- Job: one of two pillars that carry a belt's pull from a shuttle under an instrument's deck to the moving stage above.
- Datum: the shuttle's top face. The stage's underside lies 22.5 mm above it. Both neighbours have a 4.5 mm hole on the pillar's axis.
- The deck, a 3 mm sheet, lies 0.5 to 3.5 mm above the datum. The pillar travels 128 mm along a slot in it, 15 mm wide and 141.2 mm long.
- Load: up to 31 N along the slot, reversing, applied 8.5 mm below the datum.
- Surroundings: indoor laboratory; buffer may drip through the slot.
- Needed: 400 a year.

The joint at the stage decides the diameter, not the pillar's strength. The pull acts 31 mm below that joint, so the moment is 31 × 31 = 961 N mm. With 12 mm across and 0.5 mm chamfers, the end face is 11 mm wide around the 4.5 mm hole. It stays closed if the screw clamps with about 600 N, which an M4 exceeds easily.

In the slot, 12 mm leaves 1.5 mm at each side and 0.6 mm at each end of the travel.

The length is the 22.5 mm between the two faces. An M4 hole runs right through and is tapped from both ends, so a screw enters from each and the pillar has no wrong way up.

It is a plain round piece, turned from bar. Stainless steel 303 cuts freely and needs no coating, though salty buffer left to dry on it can pit it. The chamfers keep burrs off the faces that set the height.

The part in CadQuery (millimetres):

```python
"""Drive post."""

import cadquery as cq

WING_Z = (25, 31)
BLOCK_H = 16
STAGE_Z = (WING_Z[1] + BLOCK_H, WING_Z[1] + BLOCK_H + 20)
POST_D = 12
SHUTTLE_Z = (19.5, 24.5)
POST_L = STAGE_Z[0] - SHUTTLE_Z[1]

post = (
    cq.Workplane("XY")
    .circle(POST_D / 2)
    .extrude(POST_L)
    .edges("%CIRCLE")
    .chamfer(0.5)
    .faces(">Z")
    .workplane()
    .hole(4)  # M4
)

result = post
```
